- One of two live bars that feed five meter sockets in a wall cabinet: 300 A in all, 22 kA fault.
- Datum: the middle of the cabinet's width, x to the right, on the bar's centre line.
- Feed: a riser with two M6 screws, at x = 164 and 182.
- Straps to the meters: one M6 screw each, at x = -535.5, -325.5, -115.5, 354.5 and 604. All screws go in from the front; there is no access behind.
- Supports: insulators at x = -475, -265, -55, 205 and 415, with troughs 30.6 mm wide and 6 mm deep. Each takes a 4.8 mm screw on the centre line.
- An insulating sleeve, 130 mm long, is shrunk on at x = 83.
- The other bar lies parallel, 60 mm below, from x = -622 to 618. In a fault the two repel with 7.8 kN per metre.
- 2,000 a year.

A straight bar with all its joints on one face needs only saw, drill and tap, which suits 2,000 a year. Aluminium 6101-T6 is a conductor alloy with the strength for fault forces. At 1240 x 30 x 10 mm the bar weighs 1.0 kg; copper of that size would weigh 3.3 kg. Tin keeps the contact faces from oxidising.

- **Heat:** at an M6 hole (30 - 6) x 10 = 240 mm² remains, so 300 A gives 1.25 A/mm².
- **Fault:** the right end is worst, as it carries current 189 mm beyond the last support. It bends there with 7.8 x 189² / 2 = 139 N·m. With a hole in it the section has 1490 mm³, so the stress is 93 MPa, below this alloy's yield. The 30 mm width lies in the direction of the push.
- **Threads:** 10 mm of thickness gives each M6 screw ten millimetres of thread, so no nuts are needed behind.
- **Supports:** five plain 5.5 mm holes pass their screws.
- **Length:** the same as the other bar's, so one saw setting serves both.

No hole falls under the sleeve.

The part in CadQuery (millimetres):

```python
"""Upper bus."""

import cadquery as cq

WIDTH = 1348
PLAIN_W, LINE_W, BYPASS_W, GAP = 204, 254, 248, 6
COVER_W = [PLAIN_W, PLAIN_W, PLAIN_W, LINE_W, PLAIN_W, BYPASS_W]
BAY_X = [sum(COVER_W[:k]) + k * GAP + (w - WIDTH) / 2 for k, w in enumerate(COVER_W)]
GAP_X = [x + (w + GAP) / 2 for x, w in zip(BAY_X, COVER_W[:-1])]
PLAIN_X, LINE_X, BYPASS_X = BAY_X[:3] + BAY_X[4:5], BAY_X[3], BAY_X[5]
M6 = 6
CLEAR = 5.5
JAW_X = 36.5
BAR_W = 30
BAR_T = 10
BUS_ENDS = (-622, 618)
SUPPORT_X = -8
SERVICE_PITCH = 18
TERMINALS = [(-90, 26), (90, 26), (15, -26)]  # line 1, line 2 and neutral
SERVICE_BOLTS = [(x + way * SERVICE_PITCH / 2, y) for x, y in TERMINALS for way in (-1, 1)]
POST_BOLT_X = 54


def service_screws(k):
    return [LINE_X + x for x, _ in SERVICE_BOLTS[2 * k:2 * k + 2]]


BUS_TAPS = [[x + way * JAW_X for x in PLAIN_X] + [BYPASS_X + way * POST_BOLT_X] + service_screws(k) for k, way in enumerate((-1, 1))]
BUS_FIXINGS = [x + SUPPORT_X for x in GAP_X]
start, end = BUS_ENDS
taps = BUS_TAPS[1]
fixings = BUS_FIXINGS

bar = (
    cq.Workplane("XY")
    .box(end - start, BAR_W, BAR_T, centered=(False, True, False))
    .translate((start, 0, 0))
)
bar = (
    bar.faces(">Z").workplane(origin=(0, 0, 0))
    .pushPoints([(x, 0) for x in taps])
    .hole(M6)
)
bar = (
    bar.faces(">Z").workplane(origin=(0, 0, 0))
    .pushPoints([(x, 0) for x in fixings])
    .hole(CLEAR)
)

result = bar
```
